The long walls of a malt hopper, two per mill and 4,000 a year, must also lead the grain into the gap between two rollers. Take y from the mill's middle, z up from the frame's top and x from mid-length.

The wall's outer face starts at y 37.5, z 0 and leans out 17° up to a rim at z 220. End walls of 1.2 mm sheet start at x ±64.5 and lean out 11.5°; their flanges lap over this wall's outside. M3 screws join them, three per corner at 104 mm pitch, 6.9 mm from the corner, the middle one 117 mm up the slope. Below z 0 the end walls' lips stand at x ±63.3.

The rollers are 32 mm across, with axes at y ±16.8, z −28. One of them can shift by 0.95 mm, upward or sideways. Kernels are 3 mm thick and must reach the gap only. A full hopper holds 3 kg. Damp, dusty; food contact.

Grain has to land between the rollers and not outside them, so the wall ends in a flap bent inward over the roller's outer half. The flap slopes 22.5° and stops 7.5 mm from the mill's middle, which leaves a slot about 15 mm wide between the two panels. It clears a fixed roller by 1.9 mm, and one shifted toward it by 1.0 mm. Both are less than a kernel.

A flap 3° steeper from the same edge would strike the shifted roller, so the last grain may need a push. That takes a wooden spoon and rollers at rest, never a hand: a finger fits through the slot and reaches the rollers just below it. The mill's instructions must say so.

The flap is 124.6 mm wide and ends about 1 mm from each lip, which again stops a kernel.

The panel is laser-cut from 1.21 mm 5052-H32 aluminium, which bends well and does not rust. It needs only one bend, because the end walls bring the flanges. Six 3.4 mm holes take the corner screws. The free corners have 2 mm radii.

CAD program (CadQuery, mm):

```python
"""Side panel, drawn in its wall's own plane: x from mid-length, y up the slope from the frame's top, z inward from the outer face."""

from math import acos, atan, cos, degrees, radians, sin, tan
import cadquery as cq

CLEAR = {3: 3.4, 5: 5.5, 8: 8.4}
BLOCK_W = 75
BLOCK_H = 50
INNER_X = 64.5  # where the end walls start, from mid-length
SHEET = 1.21
BEND_R, CORNER_R = 1.3, 2
HOPPER_H, END_LEAN, SIDE_LEAN = 220, 11.5, 17  # from the top of the frame to the middle of the rim
FLANGE_START = 6
SEAM_M = 3
SEAM_COUNT = 3
SEAM_PITCH = 104
SEAM_INSET = 4.5
FLAP_SLOPE, FEED_SLOT = 22.5, 16
RIM_SEAT = 1.5
A, B = radians(END_LEAN), radians(SIDE_LEAN)
END_WALL = cq.Plane((-INNER_X, 0, BLOCK_H), (0, 1, 0), (cos(A), 0, sin(A)))
SIDE_WALL = cq.Plane((0, -BLOCK_W / 2, BLOCK_H), (-1, 0, 0), (0, cos(B), sin(B)))
END_SLOPE, SIDE_SLOPE = (HOPPER_H / cos(lean) - SHEET / 2 * tan(lean) + RIM_SEAT for lean in (A, B))
FLANGE_ANGLE = degrees(acos(sin(A) * sin(B)))


def wall_corners(half, taper, y):
    """Left and right ends of a wall's flat at height y, where the corner bends begin."""
    x = half + y * taper - (BEND_R + SHEET) * tan(radians(FLANGE_ANGLE / 2)) / cos(atan(taper))
    return cq.Vector(-x, y, 0), cq.Vector(x, y, 0)


def end_corners(y):
    return wall_corners(BLOCK_W / 2 + SHEET / cos(B), cos(A) * tan(B), y)


def side_corners(y):
    return wall_corners(INNER_X, cos(B) * tan(A), y)


def seam_places():
    """The screws of one corner, on the outside of the end wall's flange, with z inward."""
    start, end = end_corners(FLANGE_START)[0], end_corners(END_SLOPE - FLANGE_START)[0]
    edge = cq.Location(cq.Plane((start + end) * 0.5, end - start, (0, 0, 1)))
    rise = SHEET + BEND_R
    pivot = edge * cq.Location((0, 0, rise))
    root = pivot * cq.Location((0, 0, 0), (1, 0, 0), FLANGE_ANGLE) * cq.Location((0, 0, -rise))
    row = [SEAM_PITCH * (i - (SEAM_COUNT - 1) / 2) for i in range(SEAM_COUNT)]
    return [cq.Location(END_WALL) * root * cq.Location((x, SEAM_INSET, 0)) for x in row]


def side_panel():
    """A side wall, whose flap covers the outer three quarters of a roller."""
    angle = radians(90 - SIDE_LEAN - FLAP_SLOPE)
    knee = (BEND_R + SHEET) * tan(angle / 2)
    low, high = side_corners(knee), side_corners(SIDE_SLOPE)
    holes = [SIDE_WALL.toLocalCoords(cq.Vector(*place.toTuple()[0])) for place in seam_places()]
    wall = (
        cq.Workplane("XY")
        .polyline([*low, *high[::-1]])
        .close()
        .pushPoints([(side * hole.x, hole.y) for side in (-1, 1) for hole in holes])
        .circle(CLEAR[SEAM_M] / 2)
        .extrude(SHEET)
        .edges("|Z")
        .edges(">Y")
        .fillet(CORNER_R)
    )

    def on_bend(radius, turn):
        return knee - radius * sin(turn), SHEET + BEND_R - radius * cos(turn)

    # the bend and the flap in section
    length = (BLOCK_W - FEED_SLOT) / 2 / cos(radians(FLAP_SLOPE)) - knee
    outer = BEND_R + SHEET
    flap = (
        cq.Workplane("YZ")
        .moveTo(*on_bend(outer, 0))
        .threePointArc(on_bend(outer, angle / 2), on_bend(outer, angle))
        .line(-length * cos(angle), length * sin(angle))
        .line(SHEET * sin(angle), SHEET * cos(angle))
        .lineTo(*on_bend(BEND_R, angle))
        .threePointArc(on_bend(BEND_R, angle / 2), on_bend(BEND_R, 0))
        .close()
        .extrude(low[1].x, both=True)
        .faces(">Z")
        .edges("not |X")
        .fillet(CORNER_R)
    )
    return wall.union(flap)


result = side_panel()
```
